Cover the front of a robot's left shoulder. Origin: the shoulder joint; x outward, y back, z up.

The cover moves with the upper arm, which swings about y from 30 degrees inward to 95 outward. A plate, fixed in this swing, stands beside it at x = −54.6, reaching from y = −23 backward and over z ±23. A 3.2 mm cable runs back along its face at z = 0, out to x = −51.1. Behind the joint the plate turns outward, under a cap that begins at y = 28. Inward of the plate, the chest's side at x = −61.5 reaches some 60 mm from the x axis all round; below z = −66 the chest stands out to x = −53.5. Arm, plate and cap turn as one about x, past the chest.

Inside are a drive 74 mm across along y, the arm's bracket to y = −46.7, and a cable in front of that to y = −54.6. Below z = −53 a second drive, 64 mm across, stands on the z axis. The rear cover, fixed to the arm, meets yours at y = 3. It leaves out the inner top, x below −22 and z above −7, which is yours as far back as the cap. It has holes for 2.2 × 9.5 mm screws, put in from behind, at x ±37.5, z −112 and x 39, z −56. At z = −128.6 the next cover begins, a 90 mm circle that turns about z.

Visitors see and touch it. 200 a year, painted.

The fixed plate shapes this cover. When the arm rises, the top of the shoulder sweeps past the plate, so I round it to about 50 mm from the swing axis, which leaves 4 mm, but only 1 mm to the cable, which must lie flat on the plate. Lower down, the inner side lies up to 68 mm from that axis and would strike the plate from about 15 degrees inward. An opening under the armpit lets the plate in. Its upper edge passes the plate with 4 mm to spare and can catch a finger. If the swing stops at 10 degrees, as I advise below, a closed wall would clear the plate by some 2.5 mm. It would be no cure, as the arm also closes on the chest there, so visitors may touch the cover only while the arm is held still. Whether the controller or an attendant sees to that is for the lead engineer to decide.

The chest stops the arm short of the 30 degrees inward: even with the arm forward, the cover meets it at 13. No cover mends that, as the bare 64 mm drive would meet it at 23. For 30 degrees with the arm forward, the shoulders would have to stand some 33 mm further out. The lead engineer must choose between that and a controller that stops the swing at 10 degrees inward, which leaves 4 mm. I advise the stop, as it changes no piece. With the arm hanging, the cover meets the chest at 6, so there the swing must stop at 3 at the most, which again leaves 4 mm.

The wall is 2.2 mm thick. At the front it bulges to y = −60, which keeps it 3 mm off the cable. At the bottom it runs out into the 90 mm circle with a 1.2 mm gap.

Three 8 mm posts run back from the front skin, tied to the wall by webs. The screws cut their own thread in them, so the visible face has no screws. The lower posts pass the 64 mm drive by 1.5 mm. On the inner top the cover carries on behind the seam. There it curves in again by 3 mm and would need a slide in a mould, so I print the cover in PA12 and paint it.

CAD program (build123d, mm):

```python
"""Left shoulder front cover."""

import math
from functools import cache
from build123d import *

WAYS = {"+x": (0, 90, 0), "-x": (0, -90, 0), "+y": (-90, 0, 0), "-y": (90, 0, 0), "+z": (0, 0, 0), "-z": (180, 0, 0)}


def facing(way, x=0, y=0, z=0):
    """A seat at x, y, z whose own z looks that way."""
    return Location((x, y, z), WAYS[way])


UPPER_ARM_SEAM = 128  # below the shoulder
WALL = 2.2
SEAM = 0.6
PARTING = 3  # printed halves meet this far behind the widest line
LAND = 0.8  # the least that is left of a wall where it runs out
FAR = 600  # a cut that runs right through
METRIC = {2: (0.4, 2.4, 3.8, 1.5), 2.5: (0.45, 2.9, 4.5, 2), 3: (0.5, 3.4, 5.5, 2.5), 4: (0.7, 4.5, 7, 3), 5: (0.8, 5.5, 8.5, 4), 6: (1, 6.6, 10, 5), 8: (1.25, 9, 13, 6)}
SHOULDER_ROWS = ((-UPPER_ARM_SEAM + SEAM, -45, 45, -45, 45, 2), (-90, -46, 46, -49, 48, 2.1), (-50, -46, 48, -56, 53, 2.4), (-22, -48, 50, -59, 56, 2.6),
                 (0, -50, 51, -60, 57, 2.6), (20, -46, 47, -57, 55, 2.6), (35, -36, 37, -50, 50, 2.5), (45, -22, 23, -37, 42, 2.3), (50, -5, 5, -12, 24, 2))
TAPPING = {2.2: (1.7, 2.5, 4.2, 9.5), 2.9: (2.3, 3.3, 5.5, 9.5)}
WELL_FLOOR = 2.5  # under the head of a cover screw
MOUNT_WELL = 6.6
ARM_PLATE = 6
TWIST_SEAT = 53
SHOULDER_TIES, SHOULDER_MOUNTS = ((37.5, -112), (-37.5, -112), (39, -56)), tuple((x, 39, ARM_PLATE / 2 - TWIST_SEAT) for x in (-6, 6))
SHOULDER_LIP = ((-70, -7), (-22, -7), (-22, 35), (-32, 52), (-70, 52))  # its upper seam stands square to the dome
DOWN = (Align.CENTER, Align.CENTER, Align.MAX)
CUT = Mode.SUBTRACT
UPRIGHT = Plane((0, 0, 0), x_dir=(0, 0, 1), z_dir=(0, 1, 0))  # rows: z, x from, x to, y from, y to


def polar(radius, angle):
    return radius * math.cos(math.radians(angle)), radius * math.sin(math.radians(angle))


def across(axis, at):
    """The sketch plane square to an axis: (y, z) for x, (x, z) for y, (x, y) for z."""
    return {"x": Plane.YZ.offset(at), "y": Plane.XZ.offset(-at), "z": Plane.XY.offset(at)}[axis]


def outline(*corners):
    """A closed sketch through corners (u, v) or (u, v, radius)."""
    points = [c[:2] for c in corners]
    clockwise = sum((b[0] - a[0]) * (b[1] + a[1]) for a, b in zip(points, points[1:] + points[:1])) > 0
    with BuildSketch(mode=Mode.PRIVATE) as sketch:
        Polygon(*(points[::-1] if clockwise else points), align=None)
        for u, v, radius in (c for c in corners if len(c) == 3):
            fillet(sketch.vertices().sort_by_distance((u, v, 0))[0], radius)
    return sketch.sketch


def disc(diameter, u=0, v=0):
    with BuildSketch(mode=Mode.PRIVATE) as sketch:
        with Locations((u, v)):
            Circle(diameter / 2)
    return sketch.sketch


def pad(u0, u1, v0, v1, radius=0):
    return outline(*((u, v, radius) if radius else (u, v) for u, v in ((u0, v0), (u1, v0), (u1, v1), (u0, v1))))


def slab(sketch, axis, start, end, mode=Mode.ADD):
    """Extrudes a sketch along an axis from start to end."""
    return extrude(across(axis, start) * sketch, amount=end - start, dir=[float(axis == a) for a in "xyz"], mode=mode)


def drilled(seats, diameter, depth):
    with Locations(*seats):
        Cylinder(diameter / 2, depth, align=DOWN, mode=CUT)


def cleared(seats, thread, depth, sunk=0):
    """Clearance holes, counterbored by sunk."""
    drilled(seats, METRIC[thread][1], depth)
    if sunk:
        drilled(seats, METRIC[thread][2] + 1, sunk)


def section(x, y0, y1, z0, z1, above, below, mid, draft=0):
    """The outline across X at x, widest at mid. above, below: 2 is an ellipse, 3 full, 6 nearly square."""
    edges = []
    for power, high in ((above, z1 - mid), (below, z0 - mid)):
        points, taper = [], abs(high) * math.tan(math.radians(draft))
        for k in range(13):
            c, s = (round(v, 12) for v in polar(1, k * 15))
            reach = (abs(c) ** power + s**power) ** (-1 / power)
            points.append(Vector(x, (y0 + y1) / 2 + ((y1 - y0) / 2 - taper * reach * s) * reach * c, mid + high * reach * s))
        edges.append(Edge.make_spline(points, [Vector(0, -taper, way * high) * (math.pi / 12) for way in (1, -1)], parameters=list(range(13)), scale=False))
    return Wire(edges)


def even(rows, count=22):
    """Rows at even steps, on curves that pass through the given ones and never overshoot them."""
    steps = [math.hypot(b[0] - a[0], 2 * max(abs(v - u) for u, v in zip(a[1:5], b[1:5]))) for a, b in zip(rows, rows[1:])]
    rates = [[(v - u) / h for u, v in zip(a, b)] for a, b, h in zip(rows, rows[1:], steps)]
    slopes = [rates[0], *([2 * p * q / (p + q) if p * q > 0 else 0 for p, q in zip(a, b)] for a, b in zip(rates, rates[1:])), rates[-1]]
    out = []
    for i in range(count):
        s, k = i * sum(steps) / (count - 1), 0
        while k < len(steps) - 1 and s > steps[k]:
            s, k = s - steps[k], k + 1
        t, h = s / steps[k], steps[k]
        out.append([(1 + 2 * t) * (1 - t) ** 2 * a + t * (1 - t) ** 2 * h * p + t * t * (3 - 2 * t) * b + t * t * (t - 1) * h * q
                    for a, b, p, q in zip(rows[k], rows[k + 1], slopes[k], slopes[k + 1])])
    return out


@cache
def skin(rows, wall=0.0, shut="", at=UPRIGHT, draft=0):
    """A smooth solid through rows (along, from, to, from, to, fullness, widest line).
    With wall: the room inside it, which runs out past each end that shut doesn't name ("start", "end")."""
    rows = even([(*r[:5], *(r[5] if isinstance(r[5], tuple) else (r[5], r[5])), r[6] if len(r) > 6 else 0) for r in rows])
    if wall:
        inner = []
        for before, row, after in zip(rows[:1] + rows[:-1], rows, rows[1:] + rows[-1:]):
            flares = [(after[i] - before[i]) / (after[0] - before[0]) * (-1) ** i for i in range(1, 5)]
            shift = wall * math.sin(math.atan(max(flares, key=abs))) * min(max(map(abs, flares)), 1) ** 2
            inner.append([row[0] + shift, *(row[i] - (-1) ** i * (wall * math.hypot(1, f) - shift * f) for i, f in enumerate(flares, 1)), *row[5:]])
        inner[0][0] = rows[0][0] + (wall if "start" in shut else -0.5)
        inner[-1][0] = rows[-1][0] - (wall if "end" in shut else -0.5)
        rows = inner
    return Solid.make_loft([at * section(*row, draft) for row in rows])


def hollow(outer, inner, ties=(), mounts=(), thread=2.9):
    pilot, hole, head, length = TAPPING[thread]
    with BuildPart(mode=Mode.PRIVATE) as room:
        add(inner)
        for x, z in ties:
            slab(disc(head + 3.8, x, z), "y", -FAR, FAR, CUT)
        for x, y, z in mounts:
            slab(disc(10, x, z), "y", y, FAR, CUT)
    with BuildPart(mode=Mode.PRIVATE) as shell:
        add(outer)
        add(room.part, mode=CUT)
        if ties:
            drilled([facing("-y", x, PARTING + WELL_FLOOR, z) for x, z in ties], head + 0.8, FAR)
            drilled(tie_seats(ties), hole, WELL_FLOOR + 0.3)
            drilled(tie_seats(ties), pilot, length + 1.5)
        if mounts:
            drilled([facing("-y", x, y + WELL_FLOOR, z) for x, y, z in mounts], MOUNT_WELL, FAR)
            cleared(mount_seats(mounts, WELL_FLOOR), 3, WELL_FLOOR)
    return shell.part


def open_wells(outer, ties, thread):
    """Where a screw's well leaves the skin at a slant, its outer side ends on a land."""
    radius = (TAPPING[thread][2] + 0.8) / 2
    for x, z in ties:
        out = math.copysign(1, x)
        floor = max(point.Y for point, _ in outer.find_intersection_points(Axis((x + out * (radius + LAND), 0, z), (0, 1, 0))))
        slab(pad(x, x + 3 * out * radius, z - radius + 0.2, z + radius - 0.2), "y", round(floor, 1), FAR, CUT)


def tie_seats(ties):
    return [facing("+y", x, PARTING + WELL_FLOOR, z) for x, z in ties]


def mount_seats(mounts, lift=0):
    return [facing("+y", x, y + lift, z) for x, y, z in mounts]


def front_half(shell, lip=None):
    """lip: an outline within which the front half runs on to the back."""
    behind = pad(-FAR, FAR, -FAR, 3 * FAR)
    with BuildPart() as half:
        add(shell)
        slab(behind - lip if lip else behind, "y", PARTING, FAR, CUT)
    return half.part


@cache
def shoulder_shell():
    with BuildPart() as room:
        add(skin(SHOULDER_ROWS, WALL, "end"))
        for x, z in SHOULDER_TIES:  # webs tie the screws' bosses to the wall
            slab(pad(x, math.copysign(FAR, x), z - 3.5, z + 3.5), "y", -FAR, FAR, CUT)
    with BuildPart() as shell:
        add(hollow(skin(SHOULDER_ROWS), room.part, SHOULDER_TIES, SHOULDER_MOUNTS, 2.2))
        open_wells(skin(SHOULDER_ROWS), SHOULDER_TIES, 2.2)
        slab(outline((70, -20), (70, 70), (-70, 70), (-70, -95), (-24, -64, 12), (-6, -40.6), (30, -40.6)), "y", 27, FAR, CUT)  # room for the fixed plate and its cap as the cover swings
        slab(pad(-27, 36, -66, -6, 8), "x", -FAR, -30, CUT)  # armpit
    return shell.part


@cache
def make_shoulder_front_cover():
    return front_half(shoulder_shell(), outline(*SHOULDER_LIP))


result = make_shoulder_front_cover()
```
